Here is the fan wheel for a quiet 140 mm fan: 1,500 rpm, 25 l/s against about 7 Pa. Heights are from the housing's rear face. Air leaves there and enters at 25 mm. The wheel turns anticlockwise seen from the intake.

- Housing: throat radius 67.1 at its narrowest; struts up to 4 mm, motor hub up to 5.4 mm.
- Rotor cup, steel, which drives the wheel: 42 mm outside, rim at 8.2 mm. Its end face is at 22.8 mm, with a raised centre at 24.2 mm inside radius 12.5 that ramps down to radius 13.9. Three 2.5 mm holes lie at radius 16.
- Label: 44.6 mm outside, 21 mm eye, on the front at 24.2 mm.

Air up to 60 °C. The gap at the tips must last for years. 40,000 a year.

The wheel is moulded straight over the steel cup. Plastic fills the three holes and keys it, so there is no glue joint to slip or run out of true. PPS-GF40 shrinks little and creeps little in warm air, which allows a tip radius of 66.3 and a gap of 0.8 mm.

There are nine blades, 40° apart. Each spans 33° at the root and about 25° at the tip, so seen along the axis they never overlap. Two mould halves can then form them without slides.

Blade speed grows with radius, so the blades stand at about 47° at the hub and flatten to about 26° at the tip. They thin outward from about 3.3 to 1.7 mm, measured along the axis, which keeps the mass near the hub.

The hub is 47.5 mm at the front and drafted by 0.6°. It leaves 1 mm to the motor hub behind. Its front is level with the cup's raised centre, so the label lies flat.

CAD program (CadQuery, mm):

```python
"""Impeller."""

from math import atan2, cos, radians, sin, tan
import cadquery as cq

FAN_T = 25
SHUT_OFF = 4
HUB_D = 47.5
CUP_D, CUP_T, CUP_Z, CUP_R, CUP_RISE, CUP_CROWN_D, CUP_RAMP = 42, 0.8, 8.2, 2.4, 1.4, 25, 1.4
KEY_D, KEY_R, KEYS = 2.5, 16, 3  # the impeller's plastic flows into these holes
HUB_BOTTOM = 6.4
HUB_TOP = 24.2
HUB_DRAFT = 0.6
HUB_EYE_D = 27
BLADES = 9
BLADE_TIP_R = 66.3
BLADE_EDGE = 1
BLADE_ROWS = [  # radius; angle and height of the leading edge, and of the trailing edge; thickness along the axis; camber
    (22, 35, 21.8, 2, 7.4, 3.4, 1.4),
    (30, 48.5, 22.2, 15.5, 7.4, 3, 1.6),
    (38, 59.5, 22.4, 28, 7.4, 2.7, 1.7),
    (46, 68.5, 22.4, 39, 7.5, 2.4, 1.7),
    (54, 76.5, 22.4, 48.5, 7.7, 2.1, 1.6),
    (62, 85, 22.3, 58.5, 8, 1.8, 1.4),
    (70, 94.5, 22.2, 70, 8.4, 1.6, 1.2)]


def polar(r, angle, z=0):
    return cq.Vector(r * cos(radians(angle)), r * sin(radians(angle)), z)


def rounded_outline(corners):
    """A sketch through corners (x, y) or (x, y, radius)."""
    points = [c[:2] for c in corners]
    outline = cq.Sketch().polygon(points + points[:1])
    for x, y, r in (c for c in corners if len(c) == 3):
        outline = outline.reset().vertices(cq.selectors.NearestToPointSelector((x, y, 0))).fillet(r)
    return outline.reset()


def blade_line(row):
    """Five points of a blade's middle line, from the leading to the trailing edge."""
    r, lead, lead_z, trail, trail_z, _, camber = row
    a, b = polar(r, lead, lead_z), polar(r, trail, trail_z)
    return [a + (b - a) * t + cq.Vector(0, 0, 4 * camber * t * (1 - t)) for t in (0, 0.25, 0.5, 0.75, 1)]


def blade_section(row):
    halves = [cq.Vector(0, 0, (BLADE_EDGE + (row[5] - BLADE_EDGE) * f) / 2) for f in (0, 0.85, 1, 0.7, 0)]
    front, back = ([p + h * side for p, h in zip(blade_line(row), halves)] for side in (1, -1))
    return cq.Wire.assembleEdges([
        cq.Edge.makeSpline(front), cq.Edge.makeLine(front[-1], back[-1]),
        cq.Edge.makeSpline(back[::-1]), cq.Edge.makeLine(back[0], front[0])])


def blade_shadow():
    """The room behind one blade, up to its middle line: the rear half of the mould forms it."""
    sections = []
    for row in BLADE_ROWS:
        line = blade_line(row)
        ahead = cq.Vector(line[0].x - line[-1].x, line[0].y - line[-1].y, 0).normalized()
        line[0], line[-1] = line[0] + ahead * 0.1, line[-1] - ahead * 0.1
        lean = tan(radians(SHUT_OFF + row[0] / 15))  # more toward the tip, where the edge sweeps
        feet = [cq.Vector(p.x, p.y, HUB_BOTTOM - 1) + ahead * (side * (p.z - HUB_BOTTOM + 1) * lean)
                for p, side in ((line[-1], -1), (line[0], 1))]
        sections.append(cq.Wire.assembleEdges([
            cq.Edge.makeSpline(line), cq.Edge.makeLine(line[-1], feet[0]),
            cq.Edge.makeLine(feet[0], feet[1]), cq.Edge.makeLine(feet[1], line[0])]))
    return cq.Solid.makeLoft(sections)


def cup_section(offset):
    """The cup's outside (offset 0) or inside (offset CUP_T), from its rim to its axis."""
    r, low, high = CUP_D / 2 - offset, HUB_TOP - CUP_RISE - offset, HUB_TOP - offset
    crown = CUP_CROWN_D / 2 - offset * tan(atan2(CUP_RISE, CUP_RAMP) / 2)
    return rounded_outline([(0, CUP_Z), (r, CUP_Z), (r, low, CUP_R + CUP_T - offset), (crown + CUP_RAMP, low, CUP_T + offset),
                            (crown, high, 2 * CUP_T - offset), (0, high)])


def revolved(sketch):
    return cq.Workplane("XZ").placeSketch(sketch).revolve(360, (0, 0, 0), (0, 1, 0))


r, height = HUB_D / 2, HUB_TOP - HUB_BOTTOM
taper = height * tan(radians(HUB_DRAFT))

blade = (
    cq.Workplane(obj=cq.Solid.makeLoft([blade_section(row) for row in BLADE_ROWS]))
    .intersect(cq.Workplane().circle(BLADE_TIP_R).extrude(FAN_T))
    .cut(cq.Workplane().circle(r - 1).extrude(FAN_T))
)

# behind each blade the hub tapers the other way
rear_draft = cq.Workplane(obj=blade_shadow()).cut(
    cq.Workplane(obj=cq.Solid.makeCone(r - taper - 0.05, r - 0.02, height + 2, cq.Vector(0, 0, HUB_BOTTOM - 2)))
)

hub = revolved(rounded_outline([
    (CUP_D / 2 + 0.1, HUB_BOTTOM), (r + taper, HUB_BOTTOM), (r, HUB_TOP, 0.8),
    (HUB_EYE_D / 2, HUB_TOP), (HUB_EYE_D / 2, CUP_Z), (CUP_D / 2 + 0.1, CUP_Z)]))
keys = (
    cq.Workplane(origin=(0, 0, HUB_TOP - CUP_RISE - CUP_T))
    .polarArray(KEY_R, 0, 360, KEYS)
    .circle(KEY_D / 2)
    .extrude(CUP_T)
)
hub = hub.cut(revolved(cup_section(0))).union(keys)

places = [cq.Location((0, 0, 0), (0, 0, 1), 360 / BLADES * i) for i in range(BLADES)]
impeller = hub.val().cut(*[rear_draft.val().moved(place) for place in places]).clean()
impeller = impeller.fuse(*[blade.val().moved(place) for place in places]).clean()

result = cq.Workplane(obj=impeller)
```
